- Holds 24 cables with ties behind one row of jacks in a rack panel. Datum, in mm: x from mid-panel, y rearward from the front plane, z up from the row's underside.
- Cables leave the jacks at y 50, pitch 17.5; ties at least 25 further back. Nothing beyond y 115.
- Row height 21.8; an identical row lies above.
- The jack frame's side walls end at x ±219.5. Its flanges, z 0–1 and 20.8–21.8, have seats there from y 2.5 to 5.0, open outward. Catches behind stand 2 proud. A keeper outside x 221.4 narrows each seat's front to y 3.1. Teeth on the flanges, from x 223.2 outward, leave 1.7 outside the catches for an arm to pass. The frame's ears run outward from the side walls at y 0–1, with a bend radius of 0.5 behind them.
- Rack posts at x ±225. Fitted and removed by hand from behind.
- 50 N down at mid-length must not free it.
- At most 260 g; dry rooms; 40,000 a year.

Fitting by hand calls for springy arms, so shelf and arms are one piece of 1.5 mm DC01, about 230 g; 2 mm would pass 300 g. It is powder coated, with the arms' front ends masked.

The shelf spans 439 mm. Both edges are turned under to make it 25 x 6 mm, which limits the sag under 50 N to 2.1 mm. Twenty-four cut-outs leave T-shaped tongues: the tie holds on a 4.4 mm neck in front of a 9 mm head.

Each arm has a 1 mm deep rib and grows taller towards the frame, where the bending moment is largest. Its two tenons are 1.8 mm long, so they pass between keeper and catch. The upper one sits against its catch and the lower one against the front of its seat, inboard of the keeper; the bar's weight keeps them there. The arm's upper edge is relieved by 0.3 mm so that the shelf can be raised for release.

A progressive die makes the cut-outs, ribs and bends.

CAD program (FreeCAD, mm):

```python
"""Cable bar. A shelf with two hemmed edges, and an arm bent up at each end; z = 0 is the underside of its row.

y = 0 is the front plane, but y runs forward here: the brief's y 5.0 is -5.
"""

import math

import FreeCAD as App
import Part
from FreeCAD import Vector

HEIGHT = 43.6
ROW = HEIGHT / 2
PITCH, PER_GROUP, GROUPS = 17.5, 6, 4
GROUP_PITCH = PITCH * PER_GROUP
FRAME_T = 1
SIDE_X = 219.5
SEAT_FRONT = -2.5
SEAT_REAR = -5
KEEPER = 0.6
BAR_T, BAR_R = 1.5, 0.8
BAR_PLAY, TENON_PLAY, ARM_FRONT = 0.2, 0.1, -1.6  # between the flanges and in the seats
TILT_RELIEF = 0.3  # in an arm's upper edge, so that the shelf can be raised to pass the keepers
SHELF_REAR, SHELF_W, SHELF_TOP, SHELF_H = -99, 25, 7.5, 6
HEM_LEG, HEM_R = 4.5, 0.75  # both edges are turned under the shelf
ARM_TIP_TOP, ARM_TIP_R, ARM_BLEND_R = 18, 6, 100
ARM_WAIST_Y, ARM_ROOT_Y, ARM_STEP_Y = -68, -26, -14.5
RIB_L, RIB_W, RIB_H, RIB_Y, RIB_Z, RIB_TILT = 54, 1.6, 1, -53, 12, -2
TIE_PITCH, TIE_CUT, TIE_SLOT, TIE_NECK, TIE_NECK_L = 16, (13.4, 10), 2.2, 4.4, 3
SHELF_X = SIDE_X - BAR_R
HEM_X = SHELF_X - BAR_T  # the hems stop a relief short of the arms' bends
SHELF_Y = SHELF_REAR + SHELF_W / 2
SHELF_FLAT = SHELF_W - 2 * (HEM_R + BAR_T)
ARM_FOOT = SHELF_TOP + BAR_R
TENON = SEAT_FRONT - KEEPER - SEAT_REAR - TENON_PLAY  # passes between keeper and catch


def spaced(pitch, count):
    return [(i - (count - 1) / 2) * pitch for i in range(count)]


GROUP_XS = spaced(GROUP_PITCH, GROUPS)
TIE_XS = [group + x for group in GROUP_XS for x in spaced(TIE_PITCH, PER_GROUP)]


def rounded(corners):
    """A face from corners (x, y) or (x, y, radius)."""
    points = [Vector(corner[0], corner[1], 0) for corner in corners]
    turns = []
    for i, (x, y, *radius) in enumerate(corners):
        point = points[i]
        if not radius:
            turns.append([point])
            continue
        r = radius[0]
        before = (points[i - 1] - point).normalize()
        after = (points[(i + 1) % len(points)] - point).normalize()
        half_angle = before.getAngle(after) / 2
        length = r / math.tan(half_angle)
        middle = (before + after).normalize() * (r / math.sin(half_angle) - r)
        turns.append([point + before * length, point + middle, point + after * length])

    edges = []
    for last, turn in zip(turns[-1:] + turns[:-1], turns):
        edges.append(Part.LineSegment(last[-1], turn[0]).toShape())
        if len(turn) == 3:
            edges.append(Part.Arc(*turn).toShape())
    return Part.Face(Part.Wire(edges))


def arm_outline():
    """An arm of the bar (y, z), from the front of its bend round to the rear.

    It stands on the lower flange. Its weight seats the upper tenon, which spans its whole flange, on the catch, and the lower one on the stop,
    inside the keeper.
    """
    def edge(outer, inner, tip, rear, relief=0):
        return [(ARM_ROOT_Y, outer, ARM_BLEND_R), (ARM_STEP_Y, outer), (ARM_STEP_Y + 2, inner - relief),
                (rear, inner - relief), (rear, tip), (rear + TENON, tip), (rear + TENON, inner), (ARM_FRONT, inner)]

    lower = edge(BAR_PLAY, FRAME_T, BAR_PLAY, SEAT_FRONT - TENON)
    upper = edge(ROW - BAR_PLAY, ROW - FRAME_T - BAR_PLAY, ROW, SEAT_REAR, TILT_RELIEF)
    return [(SHELF_Y + SHELF_FLAT / 2, ARM_FOOT), *lower, *reversed(upper), (ARM_WAIST_Y, ARM_TIP_TOP, ARM_BLEND_R),
            (SHELF_REAR, ARM_TIP_TOP, ARM_TIP_R), (SHELF_REAR, ARM_FOOT, BAR_R), (SHELF_Y - SHELF_FLAT / 2, ARM_FOOT)]


def tie_outline():
    """The hooked cut-out (x, y) that leaves a T-shaped tongue for a cable tie."""
    side, end = TIE_CUT[0] / 2, TIE_CUT[1] / 2
    neck, head, shoulder = TIE_NECK / 2, side - TIE_SLOT, end - TIE_NECK_L
    half = [(side, -end), (side, end), (neck, end), (neck, shoulder), (head, shoulder), (head, TIE_SLOT - end)]
    return [(x, y, BAR_R) for x, y in half] + [(-x, y, BAR_R) for x, y in reversed(half)]


def shelf_block(width, height, radius):
    """The shelf's length, with rounded long edges."""
    corner = Vector(-HEM_X, SHELF_Y - width / 2, SHELF_TOP - SHELF_H / 2 - height / 2)
    block = Part.makeBox(2 * HEM_X, width, height, corner)
    return block.makeFillet(radius, [edge for edge in block.Edges if edge.BoundBox.XLength > 1])


def rib(x):
    top, foot, span = RIB_W / 2, RIB_W / 2 + RIB_H, RIB_L - RIB_W
    section = Part.makePolygon([
        Vector(-foot, -span / 2, 0), Vector(foot, -span / 2, 0),
        Vector(top, -span / 2, RIB_H), Vector(-top, -span / 2, RIB_H), Vector(-foot, -span / 2, 0),
    ])
    middle = Part.Face(section).extrude(Vector(0, span, 0))
    end = Part.makeCone(foot, top, RIB_H, Vector(0, span / 2, 0), Vector(0, 0, 1), 180)
    shape = middle.fuse([end, end.mirror(Vector(0, 0, 0), Vector(0, 1, 0))])
    inward = App.Rotation(Vector(0, 1, 0), -90)
    tilt = App.Rotation(Vector(1, 0, 0), RIB_TILT)
    shape.Placement = App.Placement(Vector(x, RIB_Y, RIB_Z), tilt * inward)
    return shape


outer_r = BAR_R + BAR_T
gap_w = SHELF_FLAT - 2 * HEM_LEG
hem_gap = Part.makeBox(2 * HEM_X, gap_w, SHELF_H / 2, Vector(-HEM_X, SHELF_Y - gap_w / 2, SHELF_TOP - SHELF_H))
shelf = (
    shelf_block(SHELF_W, SHELF_H, HEM_R + BAR_T)
    .cut(shelf_block(SHELF_W - 2 * BAR_T, SHELF_H - 2 * BAR_T, HEM_R))
    .cut(hem_gap)
)

# The arm and its bend
diagonal = math.sqrt(0.5)
bend_y = SHELF_Y - SHELF_FLAT / 2
hem_under = Vector(HEM_X, bend_y, SHELF_TOP - BAR_T)
outer_start = Vector(SHELF_X, bend_y, SHELF_TOP - BAR_T)
outer_mid = Vector(SHELF_X + outer_r * diagonal, bend_y, ARM_FOOT - outer_r * diagonal)
outer_end = Vector(SHELF_X + outer_r, bend_y, ARM_FOOT)
inner_start = Vector(SIDE_X, bend_y, ARM_FOOT)
inner_mid = Vector(SHELF_X + BAR_R * diagonal, bend_y, ARM_FOOT - BAR_R * diagonal)
inner_end = Vector(SHELF_X, bend_y, SHELF_TOP)
hem_top = Vector(HEM_X, bend_y, SHELF_TOP)
bend_wire = Part.Wire([
    Part.LineSegment(hem_under, outer_start).toShape(),
    Part.Arc(outer_start, outer_mid, outer_end).toShape(),
    Part.LineSegment(outer_end, inner_start).toShape(),
    Part.Arc(inner_start, inner_mid, inner_end).toShape(),
    Part.LineSegment(inner_end, hem_top).toShape(),
    Part.LineSegment(hem_top, hem_under).toShape(),
])
bend = Part.Face(bend_wire).extrude(Vector(0, SHELF_FLAT, 0))

arm_face = rounded(arm_outline())
arm_face.Placement = App.Placement(Vector(SIDE_X, 0, 0), App.Rotation(Vector(1, 1, 1), 120))
arm = arm_face.extrude(Vector(BAR_T, 0, 0))

# Rib, pressed inward
arm = arm.fuse(rib(SIDE_X)).cut(rib(SIDE_X + BAR_T))

tie = rounded(tie_outline()).extrude(Vector(0, 0, SHELF_TOP))
ties = [tie.translated(Vector(x, SHELF_Y, 0)) for x in TIE_XS]

side = bend.fuse(arm)
bar = shelf.fuse([side, side.mirror(Vector(0, 0, 0), Vector(1, 0, 0))]).removeSplitter()
result = bar.cut(ties)
Part.show(result)
```
